- Holds the top of an upright pin, on which the base of a hydraulic cylinder swivels. The cylinder angles a dozer blade; a second lug holds the pin lower down.
- From the pin's axis, the hitch's flat face is 42 mm behind.
- Pin: 24.9 mm in diameter, with about 0.1 mm of play.
- A tab on the pin lies on the lug's top face. An M8 screw, 22 mm behind the axis and 39 mm outboard, must hold it there.
- This lug's share of the worst pull is about 22 kN, toward the blade. The cylinder is then fully out, and its line runs back and outboard at 34° to the direction of travel.
- One for the left and one for the right of each blade, mirrored: 400 a year.
- Wet, salt and grit.

At 34° the line of the strongest pull meets the hitch's face 42 × tan 34° = 28 mm outboard of the pin. So I skew the triangle: its 120 mm base is centred 26 mm outboard, and the weld is loaded near its middle.

It is cut from 9.53 mm S355 plate. The nose has a radius of 27 mm round a 25 mm hole, which leaves 14.5 mm each side. There 22 kN gives 22,000 / (2 × 14.5 × 9.53) = 80 MPa, and the pin bears on its hole at 92 MPa.

The M8 hole is tapped right through, so the same piece turned over serves the other side, and the shop keeps one shape. The pin's hole is reamed in line with the lower lug's after welding.

The part in FreeCAD (millimetres):

```python
"""Upper cylinder lug."""

from math import acos, atan2, cos, dist, sin

import FreeCAD as App
import Part
from FreeCAD import Vector

PLATE = 9.53
PIN_D = 25
TAB_SCREW = (22, 39)
HITCH_X = 690
LUG_SIDE = 20
LUG_NOSE = 27
LUG_BASE = 120
HITCH_LUG_Y = 220
BASE_PIN = (648, 194)


def tangent(point, centre, radius, side):
    """Where a line from the point touches a circle."""
    a = atan2(point[1] - centre[1], point[0] - centre[0]) + side * acos(radius / dist(point, centre))
    return centre[0] + radius * cos(a), centre[1] + radius * sin(a)


def lug(reach, side, nose, base, thickness, hole, tapped, skew=0):
    """A triangular lug round its pin, with its base skew to one side; the upper one of a pair is tapped M8 for the pin's tab."""
    left, right = [(reach - side, skew + s * base / 2) for s in (1, -1)]
    touch = tangent(left, (0, 0), nose, 1), tangent(right, (0, 0), nose, -1)
    z = -thickness / 2
    outline = [touch[0], left, (reach, left[1]), (reach, right[1]), right, touch[1]]
    points = [Vector(x, y, z) for x, y in outline]
    sides = Part.makePolygon(points)
    arc = Part.Arc(points[-1], Vector(-nose, 0, z), points[0]).toShape()
    profile = Part.Face(Part.Wire(sides.Edges + [arc]))
    body = profile.extrude(Vector(0, 0, thickness))
    body = body.cut(Part.makeCylinder(hole / 2, thickness + 2, Vector(0, 0, z - 1)))
    if tapped:
        body = body.cut(Part.makeCylinder(4, thickness + 2, Vector(*TAB_SCREW, z - 1)))
    return body


tapped = True

result = lug(HITCH_X - BASE_PIN[0], LUG_SIDE, LUG_NOSE, LUG_BASE, PLATE, PIN_D, tapped, HITCH_LUG_Y - BASE_PIN[1])
Part.show(result)
```
